This plate is the foot of a router's travelling gantry: it rides on two bearing blocks under the fixed bed and carries an upright at each end. From the middle of its underside, x across and y along the travel, each block has four M6 threads on a 35 × 70 rectangle centred at x ±160, the feed nut's housing has four at (±24, ±11), and a cable chain's bracket has M4 threads at (−218.5, 12) and (−218.5, 24). The uprights' inner faces stand at x ±292.5, with M6 screws at y ±18 and ±54 and 6 mm dowels at y ±36, all 7.5 mm up. The bed's underside is 17 mm above the blocks and sags up to 0.8 mm; the end plates that stop the gantry are 746 mm apart, and it must move 614 between them. Each end carries up to 210 N, and the nut pushes with up to 1,700 N. Yearly need: 600.

The two stops fix the length along the travel: 746 − 614 = 132 mm. The uprights fix the width at 585. Thickness is what I can choose, and 15 mm leaves 2 mm under the bed, or 1.2 when it sags.

Taking the blocks as hinges 320 mm apart, 210 N on both ends bends them by 210 × 132.5² × (3 × 320 + 2 × 132.5)/(6 × 69,000 × 37,100) ≈ 0.3 mm. The gantry's frame above will make it less.

I mill it from 6061 plate. The screws into blocks, housing and bracket come from above, and their counterbores, 6.4 mm deep for M6, take the whole head, since a proud one would strike the bed. Each end face has four M6 threads, 16 deep, and two reamed holes 9 deep, in which the dowels are a press fit. The pins then stay in this plate when an upright comes off, and put it back square.

CAD program (FreeCAD, mm):

```python
"""Cross plate."""

import FreeCAD as App
import Part
from FreeCAD import Vector

SIDES = (-1, 1)
PITCH = {3: 0.5, 4: 0.7, 5: 0.8, 6: 1, 8: 1.25}
CLEAR = {3: 3.4, 4: 4.5, 5: 5.5, 6: 6.6, 8: 9}
SINK = {4: (8, 4.4), 5: (9.5, 5.4), 6: (11, 6.4)}  # counterbore: diameter, depth
THREAD = {3: 7, 4: 8, 5: 13, 6: 16, 8: 22}  # depth of a blind thread
RUN_OUT = 3  # pitches drilled beyond a blind thread
DOWEL_PRESS = 5.97
DOWEL_HOLE = 9
PLATE = 15
CROSS_W = 132
RAIL_X = 160
BLOCK_HOLES = (35, 70)
HOUSING_HOLES = (48, 22)
SPAN = 585  # between the uprights
FOOT_SCREWS, FOOT_DOWELS = (-54, -18, 18, 54), (-36, 36)  # upright to cross plate
CHAIN_X = -218.5
TONGUE_HOLES = (12, 24)


def grid(width, height):
    return [(i * width / 2, j * height / 2) for i in SIDES for j in SIDES]


def at(points, z=0):
    return [Vector(x, y, z) for x, y in points]


def bore(points, normal, d, depth):
    """Drills that enter a face against its normal."""
    return [Part.makeCylinder(d / 2, depth, point, -normal) for point in points]


def tapped(points, normal, size):
    """Blind threads, drilled deeper than they are tapped."""
    depth = THREAD[size]
    return bore(points, normal, size, depth) + bore(
        points, normal, size - PITCH[size], depth + RUN_OUT * PITCH[size]
    )


def sunk(points, size):
    up = Vector(0, 0, 1)
    return bore(points, up, CLEAR[size], PLATE) + bore(points, up, *SINK[size])


BLOCK_SCREWS = [(side * RAIL_X + x, y) for side in SIDES for x, y in grid(*BLOCK_HOLES)]
CHAIN_SCREWS = [(CHAIN_X, y) for y in TONGUE_HOLES]


def cross_ends(side, rows):
    return [Vector(side * SPAN / 2, y, PLATE / 2) for y in rows]


plate = Part.makeBox(SPAN, CROSS_W, PLATE, Vector(-SPAN / 2, -CROSS_W / 2, 0))
holes = sunk(at(BLOCK_SCREWS + grid(*HOUSING_HOLES), PLATE), 6)
holes += sunk(at(CHAIN_SCREWS, PLATE), 4)
for side in SIDES:
    normal = Vector(side, 0, 0)
    holes += tapped(cross_ends(side, FOOT_SCREWS), normal, 6)
    holes += bore(cross_ends(side, FOOT_DOWELS), normal, DOWEL_PRESS, DOWEL_HOLE)

result = plate.cut(holes).removeSplitter()
Part.show(result)
```
